This is the horizontal member of a hanging camera head's arm; measure from the pan axis. Bearing housings with 46 mm pilots sit on its top and bottom, 40 mm apart, drawn together by four M5 screws at ±22 mm along and across. At 92 mm to one side, on the centreline, it joins a 60 x 40 mm box tube sloping down at 45°. At 70.65 mm to the other side a 32 mm gearmotor passes vertically through it and must shift 3.5 mm outward. From the motor's centre, four M4 screws lie at ±10 mm along and ±22 mm across. From the pan axis, an M5 x 0.5 switch enters the underside 28.6 mm toward the motor and 16.5 mm across. A 4 mm bus cable and the switch's 2 mm lead run inside the bar and rise through its top to the motor's circuit board, close to the motor on the pan-axis side. A plastic plug closes the bar's end beyond the motor and reaches 12 mm in. A 15 kg camera hangs 410 mm below, and the crane accelerates it at 0.5 g. Yearly need: 60.

Camera acceleration along the lens twists this bar with 15 x 4.9 x 0.41 = 30 N m. A closed tube resists that well, so I saw it from 60 x 40 x 2.5 mm aluminium box. Shear in the closed part is 30,000 / (2 x 57.5 x 37.5 x 2.5) = 2.8 MPa. One end has a 22.5° mitre for welding to the slope.

The large motor opening, 34 mm wide and 37.5 mm long, is on the far side of the hub, outside the camera's load path. Its extra length lets the motor shift. A notch in the top wall extends it for the leads.

The housings locate in 46 mm holes bored in line through both walls. Their M5 screws would crush a bare tube. The four screw holes are therefore opened to 9 mm in the top wall, so that sleeves can drop in and stand on the bottom wall.

The part in FreeCAD (millimetres):

```python
"""Top bar."""

import math
import FreeCAD as App
import Part
from FreeCAD import Vector

CLEAR = {3: 3.4, 4: 4.5, 5: 5.5, 6: 6.6, 8: 9.0, 10: 11.0}
REACH = 200  # from the pan axis to the lower end of the sloping tube, measured level
ARM_W, ARM_D, ARM_R = 40, 60, 2
ARM_WALL = 2.5
FACE = ARM_W / 2
SLOPE = 45
SLOPE_RUN = 108
BAR_START, BAR_END = SLOPE_RUN - REACH, 107
MODULE = 1.5
WHEEL_TEETH, PINION_TEETH, IDLER_TEETH = 50, 17, 13
SHIFT = {WHEEL_TEETH: 0, PINION_TEETH: 0, IDLER_TEETH: 0.3}  # keeps the small idler free of undercut
MESH_R = {teeth: MODULE * (teeth / 2 + shift) for teeth, shift in SHIFT.items()}
IDLER_AT = MESH_R[WHEEL_TEETH] + MESH_R[IDLER_TEETH]
IDLER_U = -MESH_R[IDLER_TEETH] - MESH_R[PINION_TEETH]
PAN_MOTOR = IDLER_AT - IDLER_U
SWITCH_D = 5
SWITCH_R = 33
SWITCH_ANGLE = 30
MESH_OUT = 3.5
SLIDE_SCREWS = [(u, y) for u in (-10, 10) for y in (-22, 22)]
MOTOR_WAY_W, NOTCH_W, NOTCH_TO = 34, 12, 25  # openings for the gearhead and, in the top wall, for the leads
DISC_PILOT_D = 46
DISC_SCREWS = [(x, y) for x in (-22, 22) for y in (-22, 22)]
SLEEVE_HOLE = 9
UP, DOWN = Vector(0, 0, 1), Vector(0, 0, -1)


def polar(radius, degrees):
    return radius * math.cos(math.radians(degrees)), radius * math.sin(math.radians(degrees))


def drilled(shape, diameter, depth, z, points, way=DOWN):
    for x, y in points:
        shape = shape.cut(Part.makeCylinder(diameter / 2, depth, Vector(x, y, z), way))
    return shape


def slot(x, between, width, z):
    """Slot face along x, centred on x, with its end centres the given distance apart."""
    r = width / 2
    left, right = x - between / 2, x + between / 2
    return Part.Face(Part.Wire([
        Part.LineSegment(Vector(left, -r, z), Vector(right, -r, z)).toShape(),
        Part.Arc(Vector(right, -r, z), Vector(right + r, 0, z), Vector(right, r, z)).toShape(),
        Part.LineSegment(Vector(right, r, z), Vector(left, r, z)).toShape(),
        Part.Arc(Vector(left, r, z), Vector(left - r, 0, z), Vector(left, -r, z)).toShape(),
    ]))


def box_section(width, height, wall, radius, x, length):
    outer = Part.makeBox(length, width, height, Vector(x, -width / 2, -height / 2))
    outer = outer.makeFillet(radius, [e for e in outer.Edges if e.BoundBox.XLength > length / 2])
    inner = Part.makeBox(length, width - 2 * wall, height - 2 * wall,
                         Vector(x, wall - width / 2, wall - height / 2))
    return outer.cut(inner)


def mitred_tube(width, height, wall, radius, start, end, start_mitre=0, end_mitre=0):
    """Box tube along x; a mitre leaves the top wall the longer one."""
    tube = box_section(width, height, wall, radius, start - height, end - start + 2 * height)
    start_run = height * math.tan(math.radians(start_mitre))
    end_run = height * math.tan(math.radians(end_mitre))
    side = Part.Face(Part.makePolygon([
        Vector(start + start_run, -width, -height),
        Vector(end - end_run, -width, -height),
        Vector(end + end_run, -width, height),
        Vector(start - start_run, -width, height),
        Vector(start + start_run, -width, -height),
    ]))
    return tube.common(side.extrude(Vector(0, 2 * width, 0)))


def lead_notch(at, side):
    return slot(at + side * NOTCH_TO / 2, NOTCH_TO - NOTCH_W, NOTCH_W, 0)


def drive_openings(shape, at, notch_side):
    """Cuts the bar for a gearhead and its screws, for the leads in the top wall, and for the limit switch in the bottom wall."""
    way = slot(at + MESH_OUT / 2, MESH_OUT, MOTOR_WAY_W, -FACE)
    shape = shape.cut(way.extrude(Vector(0, 0, 2 * FACE)))
    shape = drilled(shape, CLEAR[4], ARM_W, FACE, [(at + u, y) for u, y in SLIDE_SCREWS])
    shape = shape.cut(lead_notch(at, notch_side).extrude(Vector(0, 0, FACE)))
    return drilled(shape, SWITCH_D, ARM_WALL, -FACE, [SWITCH_HOLE], UP)


SWITCH_HOLE = polar(SWITCH_R, -SWITCH_ANGLE)  # as seen from above

bar = mitred_tube(ARM_D, ARM_W, ARM_WALL, ARM_R, BAR_START, BAR_END, start_mitre=SLOPE / 2)
bar = drive_openings(bar, PAN_MOTOR, -1)
bar = drilled(bar, DISC_PILOT_D, ARM_W, FACE, [(0, 0)])
bar = drilled(bar, CLEAR[5], ARM_W, FACE, DISC_SCREWS)
bar = drilled(bar, SLEEVE_HOLE, ARM_WALL, FACE, DISC_SCREWS)

result = bar
Part.show(result)
```
